A sliding fork pushes trays sideways with two long paddles, which stand out from a back plate. The paddles are 10 mm thick, and need a tie near their roots so that the root screws don't take all the bending.

Measured from the face of the back plate, and from the height of the tie's mid-plane:
- The paddles' inner faces are parallel, 310 mm apart.
- Each paddle has two 6.6 mm holes at that height, 25 and 85 mm from the back plate.
- The tray pushes on one paddle at a time, 290 mm out and about 45 mm down, with up to 340 N either way.
- Tray tops pass 29 mm below.

The fork moves all day, so keep the tie light. Indoor use, ten pieces a year.

A rod between the paddles would only hold their distance. To take bending, the tie needs width along the paddles, so it is a flat plate, 310 mm long, 90 mm wide and 10 mm thick. It lies level, with its underside 24 mm above the trays.

It starts 10 mm from the back plate and reaches to 100 mm, so both screws lie 15 mm inside its edges. Each end has two M6 threads in mid-thickness, 18 mm deep and 60 mm apart.

If the tie took the whole moment, a paddle would pivot on the plate's edge and pull on the farther screw, 75 mm away: 340 × 280 / 75 = 1.3 kN. The push also lies about 45 mm below the screws, and tips the paddle over the plate's upper edge, 5 mm above them. If the paddles' roots took none of that, the two screws would share 340 × 50 / 5 = 3.4 kN. Both loads are light work for M6 screws in aluminium, which are tightened to some 9 kN each.

6061-T6 keeps it to about 0.75 kg. The outline is laser-cut, and the ends are drilled and tapped in a jig.

The model, in FreeCAD:

```python
"""Paddle brace. Takes the tray's side force off the root screws of the paddles.

y is measured from the face of the back plate, z from a flat face of the brace, 5 from its mid-plane."""

import FreeCAD as App
import Part
from FreeCAD import Vector

X = Vector(1, 0, 0)
BOTH = (-1, 1)
PADDLE = 10
PADDLE_X = 160
BRACE_START = 10
BRACE_WIDTH = 90
BRACE_BOLTS = (25, 85)
TAP_DRILL = {4: 3.3, 5: 4.2, 6: 5, 8: 6.8, 10: 8.5, 12: 11, 16: 14}


def blind_tap(at, along, m, thread):
    """The room that drill and tap leave."""
    d, depth = TAP_DRILL[m], thread + 4
    tap = Part.makeCylinder(m / 2, thread, at, along)
    drill = Part.makeCylinder(d / 2, depth, at, along)
    point = Part.makeCone(d / 2, 0, 0.3 * d, at + along * depth, along)
    return tap.multiFuse([drill, point]).removeSplitter()


def rounded(width, height, thickness, radius, at):
    """A plate with rounded corners, at is its low corner."""
    plate = Part.makeBox(width, height, thickness, at)
    corners = [e for e in plate.Edges if e.BoundBox.ZLength > thickness / 2]
    return plate.makeFillet(radius, corners)


BRACE_HALF = PADDLE_X - PADDLE / 2
PADDLE_BRACE_HOLES = [blind_tap(Vector(s * BRACE_HALF, y, PADDLE / 2), X * -s, 6, 18) for s in BOTH for y in BRACE_BOLTS]

part = rounded(2 * BRACE_HALF, BRACE_WIDTH, PADDLE, 2, Vector(-BRACE_HALF, BRACE_START, 0))
part = part.cut(PADDLE_BRACE_HOLES)

result = part
Part.show(result)
```
